If the load is set down, an 8 mm wire rope goes slack and can drop out of the groove at the bottom of its sheave, which this piece must prevent. The sheave is 224 mm over its rims and turns between two steel cheeks whose inner faces are 120 mm apart; its axis is 180 mm above the plate that the cheeks stand on. No working load acts on it, and the yearly need is four.

A flat bar across the fork, just under the rims, closes the way out. It is 120 mm long, so it fits between the cheeks and is welded to both.

Its upper face lies 3 mm below the rims, which lets the sheave turn freely but is far less than the rope's 8 mm. The rim curves away from a flat plate, so width matters: 30 mm from the middle the rim has risen 4.1 mm and the gap is 7.1 mm, still too small for the rope. At 34 mm it would exceed 8 mm. A plate 60 mm wide therefore covers nearly all the length over which a flat keeper works.

It is laser-cut from 10 mm S355, stiff enough for a slack rope and easy to weld.

CAD program (CadQuery, mm):

```python
"""Rope keeper."""

import cadquery as cq

FORK_W = 150
FORK_T = 15
KEEPER_W = 60
STAND_T = 10

w = KEEPER_W
h = FORK_W - 2 * FORK_T
thickness = STAND_T

result = cq.Workplane("XY").rect(w, h).extrude(thickness)
```
